This is one of four corner posts of the closed lower cabinet of a floor-standing machine, used indoors; 240 are needed a year. Heights count from its lower end. A table rests on its top at 661 mm and is held down elsewhere. Rails of 45 mm square section butt against two adjacent faces, centred at 22.5 and 638.5 mm, and each rail has an M8 thread in the middle of its end. Below lies a 12 mm castor plate with a countersunk M8 hole on the post's axis. Thin panels and door hinges go on the faces at various heights with M5 screws. The machine weighs 170 kg and may rock onto two posts.

Half of 170 kg is 834 N. On about 1,090 mm² of section that is 0.8 MPa, so the attachments decide the shape, not the load. I use 45 mm T-slot profile in 6063-T6, sawn to 661 mm and anodised. Its slots take panel and hinge nuts at any height.

The slots also hold the rail joints. Each M8 screw has its head behind the slot's lip and its thread in the rail. A 6 mm hole right through the post, at both rail heights and in both directions, lets a 5 mm key reach the head. The holes are drilled in a jig.

Only the lower end is tapped, M8 and 16 mm deep. A 25 mm screw through the castor plate reaches 13 mm in, and the thread ends before the first key hole begins at 19.5 mm.

The part in CadQuery (millimetres):

```python
"""Base post."""

import cadquery as cq


def size(span):
    return span[1] - span[0]


BASE = 45
SLOT, LIP, SLOT_DEEP, SLOT_WIDE, CORE = 8.2, 4.5, 12.2, 20, 6.8  # T-slot 8, core for M8
KEY_HOLE = 6
FRAME_Z = (132, 793)
BASE_Z = (FRAME_Z[0] + BASE / 2, FRAME_Z[1] - BASE / 2)


def symmetric(points):
    """The right half of an outline, and its mirror image."""
    return points + [(-point[0], *point[1:]) for point in reversed(points)]


def slot_section(width):
    face, floor = width / 2, SLOT_WIDE / 2 - 4.7
    return symmetric([(SLOT / 2, face + 1), (SLOT / 2, face - LIP), (SLOT_WIDE / 2, face - LIP), (SLOT_WIDE / 2, face - 7), (floor, face - SLOT_DEEP)])


width = BASE
length = size(FRAME_Z)
thread = 16
key_holes = [(0, z - FRAME_Z[0]) for z in BASE_Z]

bar = cq.Workplane("XY").rect(width, width).extrude(length).edges("|Z").fillet(3)

slot = cq.Workplane("XY").polyline(slot_section(width)).close().extrude(length)
for angle in (0, 90, 180, 270):
    bar = bar.cut(slot.rotate((0, 0, 0), (0, 0, 1), angle))

bar = bar.cut(cq.Workplane("XY").circle(CORE / 2).extrude(length))
bar = bar.cut(
    cq.Workplane("XY")
    .rarray(width / 2 + 11, width / 2 + 11, 2, 2)
    .rect(width / 2 - 15, width / 2 - 15)
    .extrude(length)
)

bar = bar.cut(cq.Workplane("XY").circle(8 / 2).extrude(thread))
for plane in ("YZ", "XZ"):
    bar = bar.cut(cq.Workplane(plane).pushPoints(key_holes).circle(KEY_HOLE / 2).extrude(width / 2, both=True))

result = bar
```
